- An elastic cord holds down a drone's fuel tank. This piece is the hook under the deck that the cord is looped round by hand.
- Cord: 4 mm thick; each of its two runs pulls with about 35 N, roughly along the deck.
- Deck: 2.5 mm sheet. The piece stands against its underside, centred 12 mm from the edge.
- An M3 × 8 countersunk screw comes through the deck from above, flush, and reaches 5.5 mm below it.
- The cord must not slip off in vibration, nor be cut.
- Fuel splashes and weather.
- 120 a year.

A round button with a neck lets the cord come from any direction. It is turned from aluminium 6061-T6 bar and anodised.

The neck is 5 mm long, so a 4 mm cord lies in it with 1 mm to spare. The head is 15 mm across on a 6 mm neck. Its 4.5 mm overhang covers the full cord, which therefore can't ride off. The head is 3 mm thick with a 1 mm chamfer at its lower outer edge, where fingers and cord pass. The stretched cord drags over its upper outer edge, towards the deck, on its way to the neck. Left square, that edge could cut the cord, so it is rounded to 0.5 mm; the 4 mm of flat left under the overhang still covers the cord.

An M3 thread runs right through. The screw fills 5.5 mm of it, past the neck and into the head. Both runs together pull at most 70 N, about 2.5 mm below the deck, so the neck's 1.5 mm wall is ample. At 12 mm from the deck's edge the head stays 4.5 mm inside it.

CAD program (FreeCAD, mm):

```python
"""Cord button."""

import FreeCAD as App
import Part
from FreeCAD import Vector

BUTTON_D = 15
BUTTON_NECK = 6
BUTTON_L = (5, 8)
BUTTON_EDGE = 0.5  # rounds the head's edge towards the deck, which the cord drags over

neck = Part.makeCylinder(BUTTON_NECK / 2, BUTTON_L[0], Vector(0, 0, -BUTTON_L[0]))

head = Part.makeCylinder(BUTTON_D / 2, BUTTON_L[1] - BUTTON_L[0], Vector(0, 0, -BUTTON_L[1]))
head = head.makeChamfer(1, [e for e in head.Edges if abs(e.CenterOfMass.z + BUTTON_L[1]) < 0.01])
head = head.makeFillet(BUTTON_EDGE, [e for e in head.Edges if abs(e.CenterOfMass.z + BUTTON_L[0]) < 0.01])

button = neck.fuse(head).removeSplitter()
button = button.cut(Part.makeCylinder(1.5, BUTTON_L[1] + 2, Vector(0, 0, -BUTTON_L[1] - 1)))

result = button
Part.show(result)
```
